A folding drone arm is held open or folded by a sprung pin. The pin slides in the arm's root block and enters a hole in the frame plate above. Heights are from the pin's lower end when locked.

- Bore in the block: 5 mm, open at the top at 33.65, with a 0.3 chamfer.
- Frame plate: from 34.5 to 36.5, with reamed 5 mm holes, chamfered 0.3 underneath.
- To unlock, the pin moves down 3.5 and must then be clear of the plate.
- A coil spring, 4.6 mm outside, pushes up on the lower end with 4 to 7 N.
- A finger knob with an M2.5 thread and a 3.5 mm shoulder joins from the side at height 4.5.
- Side load at the plate: 960 N, when someone pushes the motor.
- Outdoors, in rain. Little play, little mass. 240 a year.

Play here is magnified at the end of the arm, so the fit comes first. The pin is ground to 4.96 mm, which leaves 0.04 mm in the 5 mm holes. Stainless steel 420 resists rain and can be hardened, so that the edges of plate and bore do not mark it.

It is 37 mm long. Locked, it passes right through the plate; drawn down 3.5 mm, its tip is 1 mm below it. A 0.5 mm chamfer helps it find the hole.

Just below the bore's chamfer, 960 N acts on a lever of 2.3 mm and bends the full section to 184 MPa. Between heights 9 and 28 the pin is turned down to 3.5 mm to save mass, so it slides on a land at each end. I estimate about 390 MPa in this waist, still to be tested.

A milled flat seats the knob's shoulder, and a cross hole takes its thread.

The model, in FreeCAD:

```python
"""Lock pin."""

import FreeCAD as App
import Part
from FreeCAD import Vector

LEAD_IN = 0.3
LOCK_BORE = 5
LOCK_PLAY = 0.04
PIN_Z, PIN_L, PIN_TIP = -1.5, 37, 0.5
WAIST_D, WAIST_Z, WAIST_RAMP = 3.5, (9, 28), 1.5  # the pin slides on a land at each end; 960 N at the plate gives about 390 MPa here
KNOB_Z = 3
KNOB_M = 2.5
KNOB_FLAT = 1.9


def turned(*profile):
    """A profile of (diameter, height) revolved about the Z axis."""
    points = [Vector(d / 2, 0, z) for d, z in profile]
    face = Part.Face(Part.makePolygon(points + points[:1]))
    return face.revolve(Vector(0, 0, 0), Vector(0, 0, 1), 360)


PIN_WAIST = [(LOCK_BORE - LOCK_PLAY, WAIST_Z[0]), (WAIST_D, WAIST_Z[0] + WAIST_RAMP), (WAIST_D, WAIST_Z[1] - WAIST_RAMP), (LOCK_BORE - LOCK_PLAY, WAIST_Z[1])]

d = LOCK_BORE - LOCK_PLAY
pin = turned((0, 0), (d - 2 * LEAD_IN, 0), (d, LEAD_IN), *PIN_WAIST, (d, PIN_L - PIN_TIP), (d - 2 * PIN_TIP, PIN_L), (0, PIN_L))

z = KNOB_Z - PIN_Z
seat = Part.makeBox(d - KNOB_FLAT, d, 5, Vector(KNOB_FLAT, -d / 2, z - 5 / 2))  # seat of the knob
hole = Part.makeCylinder(KNOB_M / 2, 2 * d, Vector(-d, 0, z), Vector(1, 0, 0))
pin = pin.cut(seat).cut(hole)

result = pin
Part.show(result)
```
